This part joins a floor wheel's motor to the end of a rocking axle beam on a greenhouse cart. Measure from the wheel's axis.

- Motor: its flange, 80 mm square, lies on the part's inboard face. A 50 mm nose passes through. Four M6 threads sit on an 84 mm circle at 45°.
- Wheel: its middle plane is 42 mm outboard of that face.
- Beam: its end is 30 mm wide and 60 mm high, centred 76 mm above the axis, against the same face.
- Cart side: a 6 mm plate with a window 101 mm wide, open 46 mm below the axis, top edge 117.6 mm above it. The part moves in this window, level with the plate, and passes fore-and-aft thrust to its edges. It must touch the top after 1° of rock, which is 5.6 mm.

The wheel brings 1.2 kN upward and 220 N sideways at the tread, 101 mm below the axis. Damp floors. 100 a year.

The window and the motor set the outline, so this is a flat plate, laser-cut from 6 mm S235 and welded to the beam, with four gussets from the same sheet. At 6 mm it bears on the full thickness of the window's edges.

It is 100 mm wide, which leaves 0.5 mm a side to slide. The top stands 112 mm above the wheel's axis, so it meets the window after 5.6 mm. That is also 6 mm above the beam, a ledge for the weld. The lower edge ends level with the cart's side.

Above the motor's flange, the worst section is just under the beam, 46 mm above the axis. There the wheel's load acts 39 mm from the plate's middle: 1,200 × 39 + 220 × 147 = 79 N m. The beam holds only 30 mm of the plate's width, and the motor's flange starts 6 mm below it, so in a bare plate the load would spread over about 42 mm. On 42 x 6 mm that gives 314 MPa, a third over the steel's 235: too weak. So four triangular gussets of 30 x 30 x 6 mm are welded to the beam's sides and the plate's inboard face, two level with the beam's underside and two with its top. The load then spreads over at least the flange's 80 mm, which gives 165 MPa.

The lower gussets stay 6 mm above the motor's flange, which leaves room for their welds. All four are tacked on before the beam is welded, so that no bead stands in their corners. The part is the same fore and aft, so it fits either end of the beam, turned half round.

The nose gets a 50.3 mm hole and the screws 6.6 mm holes. The lower corners are rounded to 6 mm and the upper ones to 3 mm.

CAD program (build123d, mm):

```python
"""Swing plate. x points outboard, y along the cart and z up; the wheel's axis lies at y = 200, z = 214, and the inboard face at x = 314."""

from typing import NamedTuple
from build123d import *

PITCH = {2: 0.4, 2.5: 0.45, 3: 0.5, 4: 0.7, 5: 0.8, 6: 1, 8: 1.25, 10: 1.5}  # ISO 261 coarse
CLEARANCE = {2: 2.4, 2.5: 2.9, 3: 3.4, 4: 4.5, 5: 5.5, 6: 6.6, 8: 9, 10: 11}  # ISO 273 medium
CAP_HEAD = {2: 3.8, 2.5: 4.5, 3: 5.5, 4: 7, 5: 8.5, 6: 10, 8: 13, 10: 16}  # ISO 4762
X, Y, Z = Vector(1, 0, 0), Vector(0, 1, 0), Vector(0, 0, 1)
HERE, SIDES, CUT = Location(), (-1, 1), Mode.SUBTRACT


class Bolts(NamedTuple):
    """Like screws: the spots under their heads, the way that the heads face, and the thickness that they clamp."""
    head: str
    d: float
    length: float
    grip: float
    out: Vector
    spots: list

    def places(self, frame=HERE):
        return [frame * Plane(spot, z_dir=self.out).location for spot in self.spots]

    def moved(self, frame):
        return self._replace(out=Plane(self.places(frame)[0]).z_dir, spots=[place.position for place in self.places(frame)])


def circle_of(count, pcd, z=0, start=0):
    return [Vector(pcd / 2, 0, z).rotate(Axis.Z, start + 360 * k / count) for k in range(count)]


def both(value, middle=0):
    return middle - value, middle + value


DRILLED = []


def axis_plane(axis, at):
    """The sketch plane across an axis: (y, z) for "x", (x, z) for "y", (x, y) for "z"."""
    return {"x": Plane.YZ.offset(at), "y": Plane.XZ.offset(-at), "z": Plane.XY.offset(at)}[axis]


def pull(sketch, axis, start, end, mode=Mode.ADD):
    extrude(sketch, end - start, dir={"x": X, "y": Y, "z": Z}[axis], mode=mode)


def outline(points, plane):
    """A polygon; a third number rounds that corner."""
    with BuildSketch(plane) as sketch:
        Polygon(*[point[:2] for point in points], align=None)
        for u, v, radius in (point for point in points if len(point) > 2):
            fillet(sketch.vertices().sort_by_distance((u, v, 0))[0], radius)
    return sketch.sketch


def prism(points, axis, span, mode=Mode.ADD):
    pull(outline(points, axis_plane(axis, span[0])), axis, *span, mode)


def rounds(d, spots, axis, span, mode=Mode.ADD):
    with BuildSketch(axis_plane(axis, span[0])) as sketch:
        with Locations(*spots):
            Circle(d / 2)
    pull(sketch.sketch, axis, *span, mode)


def holes(d, depth, out, spots, thread=0):
    """Holes from the spots into the piece; a thread is drawn at its major diameter, over its tap drill."""
    DRILLED.extend((Vector(spot), out, d, depth, thread) for spot in spots)
    steps = [(d, thread), (d - PITCH[d], depth)] if 0 < thread < depth else [(d, depth)]
    for across, deep in steps:
        with Locations(*[Plane(spot, z_dir=out) for spot in spots]):
            Cylinder(across / 2, deep, align=(Align.CENTER, Align.CENTER, Align.MAX), mode=CUT)


def clear(*patterns, sunk=0):
    for bolts in patterns:
        holes(CLEARANCE[bolts.d], bolts.grip, bolts.out, bolts.spots)
        if sunk:
            holes(CAP_HEAD[bolts.d] + 1, sunk, bolts.out, [spot + bolts.out * sunk for spot in bolts.spots])


MIDDLE = 630
CHASSIS_X = (314, 320)
CHASSIS_Z = (168, 430)
WHEEL_Y = both(430, MIDDLE)
WHEEL_Z = 214
SWING_AT = Vector(0, WHEEL_Y[0], 290)
SWING_PLATE = (100, 326)
SWING_BEAM = (30, 60)
GUSSET = (30, 6)  # legs, thickness


def facing(spot, out, x_dir):
    return Plane(spot, x_dir=x_dir, z_dir=out).location


WHEELS = [facing((side * CHASSIS_X[0], y, WHEEL_Z), X * side, Y) for y in WHEEL_Y for side in SIDES]
WHEEL_BOLTS = Bolts("button", 6, 16, CHASSIS_X[1] - CHASSIS_X[0], Z, circle_of(4, 84, CHASSIS_X[1] - CHASSIS_X[0], 45))
WHEEL_NOSE = (50, 46)

with BuildPart() as plate:
    (front, back), top = both(SWING_PLATE[0] / 2, SWING_AT.Y), SWING_PLATE[1]
    prism([(front, CHASSIS_Z[0], 6), (back, CHASSIS_Z[0], 6), (back, top, 3), (front, top, 3)], "x", CHASSIS_X)
    rounds(WHEEL_NOSE[0] + 0.3, [(WHEEL_Y[0], WHEEL_Z)], "x", CHASSIS_X, CUT)
    clear(WHEEL_BOLTS.moved(WHEELS[1]))
    for side in SIDES:  # gussets beside the beam, level with its underside and its top; they spread the wheel's load over the plate's width
        flank = SWING_AT.Y + side * SWING_BEAM[0] / 2
        for low in (SWING_AT.Z - SWING_BEAM[1] / 2, SWING_AT.Z + SWING_BEAM[1] / 2 - GUSSET[1]):
            prism([(CHASSIS_X[0], flank), (CHASSIS_X[0], flank + side * GUSSET[0]), (CHASSIS_X[0] - GUSSET[0], flank)], "z", (low, low + GUSSET[1]))

result = plate.part
```
